The battery bay of an industrial drone is open at its front, and this part must keep the shelf above from shifting sideways over the floor below under 100 N. The shelf's underside is 78 mm above the floor; M3 screws come through both, 43 mm each side of the middle, and the side plates, with inner faces 48.5 mm from the middle, reach the front only from 58 mm up, where an M4 screw comes through each, 13 mm below the shelf and in line with the M3 screws. A pack 90 mm wide and 77 high, with 18 mm bevels on its upright corners, ends 6.5 mm ahead of the screw line, and a plug 44 mm wide hangs 14 mm down from the shelf just ahead of it, with the ends of its two screws, 17 mm each side of the middle, 18 mm down; 100 a year.

The side load wants a triangle, not a stiff frame. Two bare posts, 2 mm thick and 13 deep, would bend by about 0.9 mm under 50 N each. A cross takes the same load along its diagonals: 63 N in each, or 4.5 MPa in a 7 by 2 mm section.

I mill it in one piece from 6061, so no joint in the cross can work loose. The cross is only 2 mm thick and stands 0.5 mm ahead of the pack, and its diagonals pass under the plug. The screws need depth, so blocks reach 11 mm further back in the four corners, into the space that the pack's bevels leave; they clear the bevel by 1.4 mm. Each block takes an M3 thread 5 mm deep. The upper blocks are 18 mm high and reach out to the side plates for the M4 screws. Between upper and lower block a 2 mm post is enough. Inner corners have a radius of 2.6 mm for the cutter.

The model, in CadQuery:

```python
"""Bay brace. Stands on the floor, at z = 0, and carries the shelf; its blocks reach aft beside the lower pack's corners.
The nose points to -y, and y = 0 is the drone's middle, 104.5 behind the screw line."""

import math
import cadquery as cq

PITCH = {2.5: 0.45, 3: 0.5, 4: 0.7, 5: 0.8, 8: 1.25}  # ISO metric coarse
PLATE, SIDE_T = 2, 1.5
FRAME_X = 50  # outer face of the side plates
PLATE_X = FRAME_X - SIDE_T
FLOOR_Z = 280
SHELF_Z = 360
BAY_H = SHELF_Z - FLOOR_Z - PLATE
BRACE_Y, BRACE_T, BRACE_W, BRACE_DEEP = -111.5, 2, 7, 11  # a cross shuts the bay's front end, so that floor, shelf and side plates take side loads in their own planes
BRACE_X, BRACE_POST_X, BRACE_FOOT, BRACE_HEAD = 39.5, 46.5, 9, 18  # inner face of its blocks, outer face of its posts, heights of the blocks
BRACE_SCREW, BRACE_BOLT_DROP, BRACE_THREAD = (43, -104.5), 13, 5


def prism(points, depth):
    """A plate through corners (x, z), from the brace's front face aft."""
    return cq.Workplane("XZ", origin=(0, BRACE_Y - BRACE_T, 0)).polyline(points).close().extrude(-depth)


def corners(x0, x1):
    """Selects the upright profile's corners between two x, clear of floor and shelf."""
    return cq.selectors.BoxSelector((x0, BRACE_Y - 50, 1), (x1, BRACE_Y + 50, BAY_H - 1))


def tapped(body, plane, points, m, depth):
    """Blind threads, with room for the tap under them."""
    body = body.copyWorkplane(cq.Workplane(plane)).pushPoints(points).hole(m, depth)
    return body.copyWorkplane(cq.Workplane(plane)).pushPoints(points).hole(m - PITCH[m], depth + 3 * PITCH[m])


SIDES = (-1, 1)
BRACE_SCREWS = [(s * BRACE_SCREW[0], BRACE_SCREW[1]) for s in SIDES]

post, foot, head, r = BRACE_POST_X - BRACE_T, BRACE_FOOT, BAY_H - BRACE_HEAD, 2.6
outside = [(BRACE_X, 0), (BRACE_POST_X, 0), (BRACE_POST_X, head - 4), (PLATE_X, head), (PLATE_X, BAY_H), (BRACE_X, BAY_H)]
middle, slope = BAY_H / 2, (BAY_H / 2 - foot) / BRACE_X
rise = BRACE_W / 2 * math.hypot(1, slope)

# the cross, with its outer windows
half = [(BRACE_X, middle - rise - slope * BRACE_X), *outside, (BRACE_X, middle + rise + slope * BRACE_X)]
other_half = [(-x, z) for x, z in reversed(half)]
cross = (
    prism([(0, middle - rise), *half, (0, middle + rise), *other_half], BRACE_T)
    .edges("|Y")
    .edges(corners(1 - PLATE_X, PLATE_X - 1))
    .fillet(r)
)
window = (
    prism(
        [
            (rise / slope, middle),
            (post, middle + rise - slope * post),
            (post, head),
            ((head - middle + rise) / slope, head),
        ],
        BRACE_T,
    )
    .edges("|Y")
    .fillet(r)
)

# a post with its two blocks
side = (
    prism([*outside, (BRACE_X, head), (post, head), (post, foot), (BRACE_X, foot)], BRACE_T + BRACE_DEEP)
    .edges("|Y")
    .edges(corners(BRACE_X + 1, PLATE_X - 1))
    .fillet(r)
)

body = cross.cut(window).cut(window.mirror("YZ")).union(side).union(side.mirror("YZ"))

# bolts through the side plates
body = (
    body.copyWorkplane(cq.Workplane("YZ", origin=(PLATE_X, 0, 0)))
    .pushPoints([(BRACE_SCREW[1], BAY_H - BRACE_BOLT_DROP)])
    .hole(4)
)

# screws from the floor and the shelf
body = tapped(body, cq.Plane((0, 0, 0), (-1, 0, 0), (0, 0, -1)), BRACE_SCREWS, 3, BRACE_THREAD)
body = tapped(body, cq.Plane((0, 0, BAY_H), (1, 0, 0), (0, 0, 1)), BRACE_SCREWS, 3, BRACE_THREAD)

result = body
```
